At each end of its travel a wall printer's trolley runs against a rubber buffer 20 mm in diameter, and this part under the deck takes the blow, up to 1 kN, and also holds the sensor that switches just before it. Taking the contact plane and the deck's underside as datums, the buffer's centre lies 16 mm below the deck and 15 mm to one side of the part's middle; two M5 threads in the deck lie 20 mm behind the plane and 24 mm either side of the middle; the M12 sensor lies across the track, 20 mm behind the plane and 19 mm below the deck, with its tip 49 mm from the middle on the side away from the buffer. Cross members of the track pass 32 mm below the deck, and 600 parts a year are needed.

One piece of 3 mm S235 does both jobs, so the sensor keeps its distance from the contact face. It is laser cut, bent and blackened.

The foot lies under the deck on two M5 screws. The face turns down 29 mm, which covers the whole buffer and leaves 3 mm over the cross members. It is 70 mm wide. At 1 kN with a lever of about 14.5 mm, the weakest section, through the foot's two 5.5 mm holes, sees 14,500 / (59 × 3² / 6) = 164 MPa on average. The buffer's offset puts 81 % of the moment on the nearer half, which then sees about 266 MPa: a little over the steel's 235 MPa yield at the surface, but below the 353 MPa at which the whole section would give way in bending.

At the side away from the buffer, the face runs on and turns back into an ear 41 mm from the middle. Its 12.3 mm hole takes the sensor with a nut on each side, so the tip can be set. The ear starts 9 mm below the deck, clear of the foot's bend, so both folds can be made from one flat blank.

The model, in OpenSCAD:

```openscad
// Striker. Meets the buffer with its face at x = 0; its ear holds the limit sensor across the track.

$fn = 96;
eps = 0.01;

CLEAR_5 = 5.5;
PROX_D = 12;
STOP_W = 70;
STOP_SCREWS = 24;
LIMIT_X = 20;
LIMIT_Z = 123;
DECK_T = 8;
DECK_TOP = 150;
DECK_Z = DECK_TOP - DECK_T;
STRIKER_T = 3;
STRIKER_H = 29;
STRIKER_FOOT = 32;
STRIKER_SCREW_X = 20;

// The section of a sheet bent at the origin, with legs along x and y and an inner radius of t.
module bent(x, y, t) {
    intersection() {
        square([x, y]);
        difference() {
            offset(r = 2 * t) translate([2 * t, 2 * t]) square([x, y]);
            offset(r = t) translate([2 * t, 2 * t]) square([x, y]);
        }
    }
}

STRIKER_EAR = STOP_W / 2 + 2 * STRIKER_T;

t = STRIKER_T;

difference() {
    union() {
        // foot and face
        translate([0, -STOP_W / 2, 0])
            rotate([-90, 0, 0])
                linear_extrude(STOP_W)
                    bent(STRIKER_FOOT, STRIKER_H, t);

        // ear
        translate([0, -STRIKER_EAR, -STRIKER_H])
            linear_extrude(STRIKER_H - 3 * t)
                bent(STRIKER_FOOT, 3 * t, t);
    }

    // screws
    for (s = [-1, 1])
        translate([STRIKER_SCREW_X, s * STOP_SCREWS, -t - eps])
            cylinder(d = CLEAR_5, h = t + 2 * eps);

    // limit sensor
    translate([LIMIT_X, -STRIKER_EAR - eps, LIMIT_Z - DECK_Z])
        rotate([-90, 0, 0])
            cylinder(d = PROX_D + 0.3, h = t + 2 * eps);
}
```
